This bar ties the two sides of an indoor server cabinet together between corner castings 444 mm apart. Measure in from its outer face and up from the face next to the posts. Each casting offers M8 screws 28 in, at 24 and 41 up, reaching 14.5 into the bar, and two tongues 4 long: one 2 to 5 in and 2 to 20 up, one 40 to 43 in and 2 to 53 up. A 1.2 mm cover, its edge 46 in, lies flush at 55 up. End caps continue the outside: upright to 25 up, then a bulged slope of radius 100 to 30 in at 55 up. Sway puts 50 N·m on each end. Bars of the same stock run along the sides, where a panel needs a groove 6 wide and 9 deep, centred 18 in. We need 12,000 cross bars a year.

The outline, the groove and two screw positions are the same all along the bar, so I extrude it in 6063-T6. The die then serves the side bars too. The outside follows the caps, and the walls are 1.8, which leaves the tongues 0.2 of play.

The screws need thread only at the ends. Two round ports with a 6.8 core run the whole length, joined by a 1.8 web, and are tapped M8 for 20 mm after sawing. No nuts or end plates are needed. Under 50 N·m the joint opens about its top edge, 31 and 14 from the screws, so the harder-worked one pulls 50,000 × 31 / (31² + 14²) = 1,340 N. Over 14.5 mm of thread that is about 4 MPa in shear.

A ledge 21 wide and 3.5 thick stands out from the inner wall, its top at 53.8, so the 1.2 cover finishes flush. Powder coat goes on last, with the threads masked.

The part in FreeCAD (millimetres):

```python
"""Cross member."""

import math

import FreeCAD as App
import Part
from FreeCAD import Vector

WIDTH = 600
M8_CORE = 6.8
MEMBER_W, MEMBER_H, MEMBER_FACE, CHAMFER, CROWN_R = 45, 55, 25, 30, 100
MEMBER_WALL, LEDGE_W, LEDGE_T = 1.8, 66, 3.5
GROOVE_U, GROOVE_W, GROOVE_D = 18, 6, 9  # takes the side panel's lip and lock cam
PORT_U, PORT_WS, PORT_R, PORT_TAP = 28, (24, 41), 6, 20  # screw ports, both above the corner's rim for a straight driver
COVER_T = 1.2
LEDGE_TOP = MEMBER_H - COVER_T
CORNER = 78
CROSS_L = WIDTH - 2 * CORNER


def member_outline():
    rise = MEMBER_H - MEMBER_FACE
    sagitta = CROWN_R - math.sqrt(CROWN_R**2 - (CHAMFER**2 + rise**2) / 4)
    chord = math.hypot(CHAMFER, rise)
    crown = Vector(
        CHAMFER / 2 - sagitta * rise / chord,
        (MEMBER_FACE + MEMBER_H) / 2 + sagitta * CHAMFER / chord,
        0,
    )
    points = [
        Vector(0, MEMBER_FACE, 0),
        Vector(0, 0, 0),
        Vector(MEMBER_W, 0, 0),
        Vector(MEMBER_W, MEMBER_H, 0),
        Vector(CHAMFER, MEMBER_H, 0),
    ]
    arc = Part.Arc(points[-1], crown, points[0]).toShape()
    return Part.Face(Part.Wire(Part.makePolygon(points).Edges + [arc]))


MEMBER_PORTS = [(PORT_U, w) for w in PORT_WS]


def member_voids(length):
    hollow = member_outline().makeOffset2D(-MEMBER_WALL)
    hollow = hollow.translated(Vector(0, 0, -length / 2)).extrude(Vector(0, 0, length))
    # the cylinder's seam is turned into the web
    boss = Part.makeCylinder(PORT_R, 2 * length, Vector(0, 0, -length))
    boss = boss.rotated(Vector(0, 0, 0), Vector(0, 0, 1), 90)
    for x, y in MEMBER_PORTS:
        hollow = hollow.cut(boss.translated(Vector(x, y, 0)))
    web = Part.makeBox(
        MEMBER_WALL, 4 * MEMBER_H, 2 * length, Vector(PORT_U - MEMBER_WALL / 2, -2 * MEMBER_H, -length)
    )
    groove_wall = Part.makeBox(
        GROOVE_W + 2 * MEMBER_WALL,
        2 * (GROOVE_D + MEMBER_WALL),
        2 * length,
        Vector(GROOVE_U - GROOVE_W / 2 - MEMBER_WALL, -GROOVE_D - MEMBER_WALL, -length),
    )
    voids = hollow.cut(web).cut(groove_wall).removeSplitter()
    return voids.makeFillet(0.6, [e for e in voids.Edges if e.BoundBox.ZLength > length / 2])


length = CROSS_L
ports = MEMBER_PORTS

ledge = Part.makeBox(
    LEDGE_W - MEMBER_W, LEDGE_T, length, Vector(MEMBER_W, LEDGE_TOP - LEDGE_T, -length / 2)
)
groove = Part.makeBox(
    GROOVE_W, 2 * GROOVE_D, 2 * length, Vector(GROOVE_U - GROOVE_W / 2, -GROOVE_D, -length)
)
cores = [Part.makeCylinder(M8_CORE / 2, 2 * length, Vector(x, y, -length)) for x, y in ports]
taps = [
    Part.makeCylinder(4, PORT_TAP, Vector(x, y, z))
    for x, y in ports
    for z in (length / 2 - PORT_TAP, -length / 2)
]

result = (
    member_outline()
    .translated(Vector(0, 0, -length / 2))
    .extrude(Vector(0, 0, length))
    .cut(member_voids(length))
    .fuse(ledge)
    .cut(groove)
    .cut(cores)
    .cut(taps)
    .removeSplitter()
)
Part.show(result)
```
